- Job: seal the cast cover of a belt drive to the side of a robot's forearm, against hose water and grinding dust. There is one such joint on each side, with the same outline.
- Datum: pulley axis; x along the forearm, z across it; mm.
- Outline of both rims: arc of 53 about the datum, then corners (258, 8), (367, −40), (367, 99), (205, 106) with radii 150, 22, 22, 500.
- Rim widths: about 6 on the forearm, 4.3 on the cover, with 14 mm bosses at the screws.
- Gap between the faces: 1 before tightening. No metal stops the cover, so the screws squeeze the gasket.
- Nine M4 screws: (−46, 8), (28, 56), (130, 80.5), (290, 95.5), (360.5, 30), (330, −19), (235, 6.5), (120, −18), (34, −38).
- Grease mist inside. Covers come off for belt changes.
- 1,600 a year.

Grease mist points to nitrile rubber. A flat 1 mm strip fills the gap and is cut in one stroke on a steel-rule die.

The band starts 0.3 mm inside the outline, so no edge shows or gets picked at, and ends 6 mm inside it. That is 5.7 mm of width, which covers the cover's narrower rim with some to spare if the gasket shifts while the cover goes on.

At each screw the band swells to a pad 11 mm across round a 4.5 mm hole. This leaves 3.25 mm of rubber all round seven of the screws. The other two stand too near the edge for a full pad. The screw at (330, −19) is only 4.3 mm from the outline, so a full pad would stick out 1.2 mm past the rims, where it would show and could be picked at. One at (28, 56) would reach the outline, 0.3 mm past the band. Both pads are therefore trimmed to the band's outer line. That leaves 1.75 and 2.9 mm of rubber outside these two holes, and the full 3.25 mm toward the belt. The nine screws also hold the ring in shape during fitting.

Being flat, the gasket can be turned over, so one die serves both sides.

The part in OpenSCAD (millimetres):

```openscad
// Beam gasket.

$fn = 96;

CLEAR = 4.5;  // M4
PAD_D = 11;
GASKET_T = 1;
INSET = 0.3;
BAND_INSET = 6;

// [u, v, r]: the first is a round end about its centre, the others are corners with their fillet radius
BEAM = [[0, 0, 53], [258, 8, 150], [367, -40, 22], [367, 99, 22], [205, 106, 500]];
BEAM_SCREWS = [[-46, 8], [28, 56], [130, 80.5], [290, 95.5], [360.5, 30], [330, -19], [235, 6.5], [120, -18], [34, -38]];

function polar(radius, angle, about = [0, 0]) =
    [about[0] + radius * cos(angle), about[1] + radius * sin(angle)];

function end_radius(i) = i == 0 ? BEAM[0][2] : 0;

// The direction of the tangent from node i to the next
function heading(i) =
    let (
        j = (i + 1) % len(BEAM),
        d = [BEAM[j][0] - BEAM[i][0], BEAM[j][1] - BEAM[i][1]]
    )
    atan2(d[1], d[0]) - asin((end_radius(j) - end_radius(i)) / norm(d));

// The points of the arc at node i; a hollow curve has a negative radius
function arc(i, inset) =
    let (
        before = heading((i + len(BEAM) - 1) % len(BEAM)),
        left = ((heading(i) - before) % 360 + 360) % 360,
        turn = i > 0 && left > 180 ? left - 360 : left,
        node = [BEAM[i][0], BEAM[i][1]],
        r = turn < 0 ? -BEAM[i][2] : BEAM[i][2],
        centre = i == 0 ? node : polar(r / cos(turn / 2), before + turn / 2 + 90, node)
    )
    [for (k = [0:$fn]) polar(r - inset, before + turn * k / $fn - 90, centre)];

module outline(inset = 0) {
    polygon([for (i = [0:len(BEAM) - 1]) each arc(i, inset)]);
}

module screws(d) {
    for (p = BEAM_SCREWS)
        translate(p) circle(d = d);
}

// it leaves a pad at each screw, so that no pad passes the band's outer line
module opening() {
    difference() {
        outline(BAND_INSET);
        screws(PAD_D);
    }
}

module gasket() {
    translate([0, GASKET_T, 0])
        rotate([90, 0, 0])
            linear_extrude(height = GASKET_T)
                difference() {
                    outline(INSET);
                    opening();
                    screws(CLEAR);
                }
}

gasket();
```
